- Locks a racing drone's canopy at its tail; worked by gloved fingers, a quarter turn, no tools. It stays in the canopy and must not rattle.
- Datum: the shank's axis at the canopy's outer tail face.
- Canopy wall: 1.3 mm, with a 5.3 mm hole.
- Anchor on the craft: a plate 4.5 to 6.1 mm inside the face, with a 5.3 mm eye that opens upward through a 3.6 mm slot. Locked, the catch must stay in the eye; open, it must lift out.
- Stop block on the face: from 2.8 to 6.2 mm to one side and below the axis, 2.5 mm high. Its corner nearest the axis is cut off by 1.2 mm each way, which leaves a radius of 4.8 mm free.
- Detent post: 8 mm below the axis and 2.4 mm to one side, a cone rising to 3.55 mm.
- Air lifts the canopy's tail with about 4 N.
- Outdoors, -10 to 40 °C. 3,000 a year.

A spring and a bearing in one piece call for acetal. It is moulded in a plain two-plate tool, parted through the shank's axis, so every feature draws sideways.

The 5 mm shank has two flats, 2.1 mm apart, where it meets the anchor. Locked, they lie level, and the 5 mm breadth overlaps the 3.6 mm slot by 0.7 mm a side. A quarter turn later they slip through.

A 12.6 mm cross bar meets the stop block at both ends of the turn. Under the lower wing a leaf, 1.1 mm thick, rides over the post. Lifted 0.4 mm at 5.2 mm from its root, it strains about 2.4 %, briefly.

A groove behind the wall takes an E-clip. The 8.4 mm collar leaves 1.15 mm for a 1.5 mm O-ring, whose squeeze stops any rattle.

The model, in FreeCAD:

```python
"""Twist catch."""

from math import radians, tan
import FreeCAD as App
import Part
from FreeCAD import Vector

LEAD_IN = 0.3
WALL = 1.3
DRAFT = 1
CATCH_SHANK = 5
CATCH_REACH = 6.8
CATCH_FLATS = 2.1
CATCH_FLATS_FROM = 3.3
CLIP_GROOVE, CLIP_T, CLIP_PLAY = 4, 0.7, 0.05  # DIN 6799 size 4; it lies on the inside of the wall and on the far side of its groove
CATCH_GAP = 1.15
CATCH_COLLAR = 8.4
CATCH_COLLAR_T = 1
CROSS_L, CROSS_H, CROSS_TO = 12.6, 5.6, 4.5
LEAF_Y, LEAF_T, LEAF_TIP, LEAF_SLIT = 3.15, 1.1, -9, 1  # the detent's spring, under the lower wing
WING_T, WING = 3, [(LEAF_Y, LEAF_TIP), (LEAF_Y + LEAF_T, LEAF_TIP), (LEAF_Y + LEAF_T, -CROSS_H / 2), (LEAF_Y + LEAF_T + LEAF_SLIT, -CROSS_H / 2), (LEAF_Y + LEAF_T + LEAF_SLIT, -6.5),
                   (6.3, -6.5), (6.8, -3), (6.8, 6.8), (LEAF_Y, 6.8)]
THUMB_W, THUMB = 6.4, [(CATCH_GAP, 4.6), (6, 4.6), (6, 6.6), (5, 7.6), (CATCH_GAP, 7.6)]


def polygon(points):
    return Part.Face(Part.makePolygon(points + points[:1]))


def drafted(points, height, draft=DRAFT):
    """A prism on that outline which narrows by its draft, with sharp corners."""
    low = [Vector(0, *p) for p in points]
    top = []
    for a, b, c in zip(points[-1:] + points, points, points[1:] + points[:1]):
        m, n = (Vector(0, p[1] - q[1], q[0] - p[0]).normalize() for p, q in ((a, b), (b, c)))
        top.append(Vector(height, *b) + (m + n) * (height * tan(radians(draft)) / (1 + m.dot(n))))
    sides = [polygon([low[k - 1], low[k], top[k], top[k - 1]]) for k in range(len(points))]
    return Part.makeSolid(Part.makeShell([polygon(low), polygon(top)] + sides))


cross = [(CATCH_GAP + 0.2, -CROSS_H / 2), (CROSS_TO, -CROSS_H / 2), (CROSS_TO, CROSS_H / 2), (CATCH_GAP + 0.2, CROSS_H / 2)]
shank, groove = CATCH_SHANK / 2, CLIP_GROOVE / 2

halves = []
for outline, width in ((cross, CROSS_L), (WING, WING_T), (THUMB, THUMB_W)):
    halves.append(drafted(outline, width / 2, DRAFT / 2 if outline is cross else DRAFT))
halves += [half.mirror(Vector(0, 0, 0), Vector(1, 0, 0)) for half in halves]

profile = [(0, -CATCH_REACH), (shank - LEAD_IN, -CATCH_REACH), (shank, LEAD_IN - CATCH_REACH), (shank, -WALL - CLIP_T), (groove, -WALL - CLIP_T), (groove, CLIP_PLAY - WALL),
           (shank, CLIP_PLAY - WALL), (shank, CATCH_GAP), (CATCH_COLLAR / 2, CATCH_GAP), (CATCH_COLLAR / 2, CATCH_GAP + CATCH_COLLAR_T), (0, CATCH_GAP + CATCH_COLLAR_T)]
turned = polygon([Vector(0, y, r) for r, y in profile]).revolve(Vector(0, 0, 0), Vector(0, 1, 0), 360)

catch = turned.multiFuse(halves).removeSplitter()
for side in (1, -1):
    corner = Vector(-(CATCH_SHANK + 1) / 2, -CATCH_FLATS_FROM - 4, side * (CATCH_FLATS / 2 + 1) - 1)
    catch = catch.cut(Part.makeBox(CATCH_SHANK + 1, 4, 2, corner))

result = catch.removeSplitter()
Part.show(result)
```
